- An idle wheel at the front of a small toy. In normal running it should hang about 0.5 mm above the paper, and touch only when the toy tips or is leant on.
- Its axis is 7 mm above the paper.
- It turns loose on a fixed steel pin, Ø1.5. Datum: the end of the chassis stub, Ø6, from which the pin stands out. The pin's head, Ø2.8 and 0.7 thick, has its underside at 3 mm.
- The wheel arch around it is 14.4 mm across; a fixed leg begins 4.4 mm from the datum.
- Load: up to 50 N for a moment, and light rolling otherwise. No grease.
- Wanted: 400,000 a year, black.

An axis at 7 mm and a gap of 0.5 mm make the wheel 13 mm across. Acetal runs dry on a steel pin and comes finished from a two-plate mould. The bore is 1.7 mm, so the wheel stays free on the 1.5 mm pin. A 50 N lean gives 50 / (1.5 x 2.6) = 13 MPa in it, which acetal takes for a moment.

The wheel is 3.4 mm wide, but its hub is only 2.6 mm long: that leaves 0.4 mm of end play under the pin's head, which sits in the dished outer side. Between hub and rim a 1.2 mm web keeps the section even and the moulding quick. The tread has 60 fine ribs, 0.2 mm high, formed straight in the cavity.

The part in CadQuery (millimetres):

```python
"""Front wheel. z = 0 is its inner face, which runs 0 to 0.4 mm from the stub's end; z points outward, to the pin's head."""

import math
import cadquery as cq

FRONT_D = 13
FRONT_RIBS = 60
FRONT_W = 3.4
FRONT_HUB_L = 2.6
FRONT_BORE = 1.7


def ribbed(d, count, deep, share):
    """A wheel's outline with cross ribs, each of which takes that share of its pitch."""

    def at(r, k):
        angle = math.radians(360 * k / count - 90)
        return r * math.cos(angle), r * math.sin(angle)

    sketch = cq.Workplane("XY").moveTo(*at(d / 2, -share / 2))
    for k in range(count):
        sketch = (
            sketch.threePointArc(at(d / 2, k), at(d / 2, k + share / 2))
            .lineTo(*at(d / 2 - deep, k + share / 2 + 0.12))
            .lineTo(*at(d / 2 - deep, k + 0.88 - share / 2))
        )
        if k < count - 1:
            sketch = sketch.lineTo(*at(d / 2, k + 1 - share / 2))
    return sketch.close()


def turned(corners):
    """A solid of revolution about z, from the corners (radius, z) of its section."""
    return cq.Workplane("XZ").polyline(corners).close().revolve(360, (0, 0, 0), (0, 1, 0))


rim = FRONT_D / 2 - 1.4  # dished on the outer side, toward the leg
dish = (
    turned([(0, FRONT_HUB_L), (1.9, FRONT_HUB_L), (2, 1.2), (rim - 0.1, 1.2), (rim, FRONT_W), (0, FRONT_W)])
    .faces("<Z")
    .edges()
    .fillet(0.3)
)

result = (
    ribbed(FRONT_D, FRONT_RIBS, 0.2, 0.5)
    .extrude(FRONT_W)
    .cut(dish)
    .faces("<Z")
    .workplane(origin=(0, 0, 0))
    .hole(FRONT_BORE)
)
```
